A robot's wrist is kept level by two rods that meet at the elbow. Design the piece that joins them there and pivots freely on the elbow shaft.

Origin: the elbow axis, x forward and y up; depths are to the right of the arm's mid-plane. The rods turn on 30 mm pins, at (230, 190) for the front rod and (−265, 140) for the rear one. The front rod's middle lies at depth 164, the rear one's at 248. Each pin is pressed in 32 mm deep and needs its mounting face 22 mm from the rod's middle. It has a groove halfway down for a locking screw.

The elbow shaft carries two taper bearings, 40 × 68 × 19, at depths 166 to 185 and 205 to 224. A lock nut 58 mm across holds them from outside, and the shaft ends at depth 235. A 52 × 68 × 8 seal closes the inner side and a 100 × 8 cap the outer. Keep beyond depth 150.

In an emergency stop either rod pulls or pushes with 30 kN. 300 a year.

The pin faces come out at depths 186 and 226, looking opposite ways. A flat plate midway, at 206, is 42 mm from each rod. The rods therefore bend its legs sideways with 30 × 0.042 = 1.26 kNm, and this, rather than the pull in its plane, sets the thickness: 32 mm.

Three legs join the pivots round an open middle. Flutes on both faces leave a 12 mm web and keep the metal at the edges. The eyes are 92 mm across, so an M8 set screw gets 31 mm of thread above each pin.

The hub is 126 mm across and runs from 156 to 246. A 20 mm land between the bearings gives both outer rings a shoulder.

Ductile iron, sand-cast with the parting at mid-plate, gives this shape without a core. Both sides have draft. The seats are then bored from either side. I estimate 270 MPa at worst against a yield of 300 at this thickness, so the first ones should be load-tested.

The model, in CadQuery:

```python
"""Link."""

import math
import cadquery as cq

POST, HORN = (-265, 140), (230, 190)  # the rear and the front rod's pin, from the elbow axis
LEAD = 0.8
N7 = 0.03  # seats of outer rings are bored this much under the bearing
LINK_BEARING = (40, 68, 19)  # taper roller bearing 32008 X: bore, outer diameter, width
ROD_BEARING = (30, 62, 20)  # spherical roller bearing 22206 E/C3: bore, outer diameter, width
POST_Y = 226
PIN_D, PIN_DEPTH = ROD_BEARING[0], 32
LOCK_SCREW = (8, 30)
LINK_SEATS = (185, 205)
LINK_Z, LINK_HUB_Z, LINK_HUB_R, LINK_EYE_R, LINK_T = (186, POST_Y), (156, 246), 63, 46, 32  # the rods pull on opposite faces and bend the link's legs sideways
LINK_SIDE = [(0, 0, 36), (*HORN, 28), (*POST, 28)]
LINK_WINDOW = [(0, 14, 50), (178, 166, 16), (-205, 128, 16)]
LINK_FLUTES = [[(-200, 151, 8), (165, 188, 8)], [(-205, 96, 8), (-76, 27, 8)], [(70, 43, 8), (188, 143, 8)]]
LINK_WEB, LINK_CAP = 12, (100, 8)


def outline(eyes, z):
    """A closed wire at z from eyes (x, y, r) and their tangents, counter-clockwise."""
    def point(eye, angle):
        x, y, r = eye
        return x + r * math.cos(angle), y + r * math.sin(angle)

    following = [*eyes[1:], eyes[0]]
    angles = [
        math.atan2(yb - ya, xb - xa) - math.acos((ra - rb) / math.hypot(xb - xa, yb - ya))
        for (xa, ya, ra), (xb, yb, rb) in zip(eyes, following)
    ]
    wire = cq.Workplane("XY", origin=(0, 0, z)).moveTo(*point(eyes[0], angles[0]))
    for eye, start, end in zip(following, angles, [*angles[1:], angles[0]]):
        sweep = (end - start) % (2 * math.pi)
        wire = (
            wire.lineTo(*point(eye, start))
            .threePointArc(point(eye, start + sweep / 2), point(eye, end))
        )
    return wire.close()


def spun(profile):
    """The profile (radius, z) revolved about z."""
    return cq.Workplane("XZ").polyline(profile).close().revolve(360, (0, 0, 0), (0, 1, 0))


def cast_eye(r, z0, mid, z1, at):
    """An eye with draft outside, from a parting at mid."""
    low, high = (abs(z - mid) * math.tan(math.radians(2)) for z in (z0, z1))
    return spun([(0, z0), (r - low, z0), (r, mid), (r - high, z1), (0, z1)]).translate((*at, 0))


mid = sum(LINK_Z) / 2

# web, drafted from its middle
link = (
    outline(LINK_SIDE, mid)
    .extrude(LINK_T / 2, taper=2)
    .faces(">Z").edges().fillet(4)
    .mirror("XY", (0, 0, mid), union=True)
)

# window and flutes, from both sides
window = (
    cq.Sketch()
    .polygon([corner[:2] for corner in (*LINK_WINDOW, LINK_WINDOW[0])])
    .vertices("<Y").fillet(LINK_WINDOW[0][2])
    .reset()
    .vertices("<X or >X").fillet(LINK_WINDOW[1][2])
)
below = mid - LINK_T / 2 - 1
pockets = [cq.Workplane("XY", origin=(0, 0, below)).placeSketch(window).extrude(mid - below, taper=8)]
for flute in LINK_FLUTES:
    pockets.append(
        outline(flute, below)
        .extrude(mid - LINK_WEB / 2 - below, taper=12)
        .faces(">Z").edges().fillet(3)
    )
for pocket in pockets:
    link = link.cut(pocket).cut(pocket.mirror("XY", (0, 0, mid)))

# hub and eyes; the cast edges of the eyes are rounded, the machined ones are sharp
link = (
    link.union(cast_eye(LINK_HUB_R, LINK_HUB_Z[0], mid, LINK_HUB_Z[1], (0, 0)))
    .union(cast_eye(LINK_EYE_R, LINK_Z[0], mid, LINK_Z[1], POST).faces("<Z").edges().fillet(2))
    .union(cast_eye(LINK_EYE_R, LINK_Z[0], mid, LINK_Z[1], HORN).faces(">Z").edges().fillet(2))
)

# inner bearing seat, hub bore, outer bearing seat and cap seat
seat_r, cap_r = (LINK_BEARING[1] - N7) / 2, LINK_CAP[0] / 2
cap_z = LINK_HUB_Z[1] - LINK_CAP[1]
link = link.cut(spun([
    (0, LINK_HUB_Z[0]),
    (seat_r + LEAD, LINK_HUB_Z[0]),
    (seat_r, LINK_HUB_Z[0] + LEAD),
    (seat_r, LINK_SEATS[0]),
    (30, LINK_SEATS[0]),
    (30, LINK_SEATS[1]),
    (seat_r, LINK_SEATS[1]),
    (seat_r, cap_z - LEAD),
    (seat_r + LEAD, cap_z),
    (cap_r, cap_z),
    (cap_r, LINK_HUB_Z[1] - LEAD),
    (cap_r + LEAD, LINK_HUB_Z[1]),
    (0, LINK_HUB_Z[1]),
]))

# rear pin seat from above, front pin seat from below
rear = cq.Workplane(cq.Plane((*POST, LINK_Z[1]), (1, 0, 0), (0, 0, 1)))
front = cq.Workplane(cq.Plane((*HORN, LINK_Z[0]), (1, 0, 0), (0, 0, -1)))
for face in (rear, front):
    link = link.copyWorkplane(face).pushPoints([(0, 0)]).cskHole(PIN_D, PIN_D + 2 * LEAD, 90)

# set screw threads, into the pin seats
for (x, y), z in ((HORN, LINK_Z[0] + PIN_DEPTH / 2), (POST, LINK_Z[1] - PIN_DEPTH / 2)):
    link = link.cut(
        cq.Workplane("XZ", origin=(x, y, z)).circle(LOCK_SCREW[0] / 2).extrude(-(LINK_EYE_R + 1))
    )

result = link
```
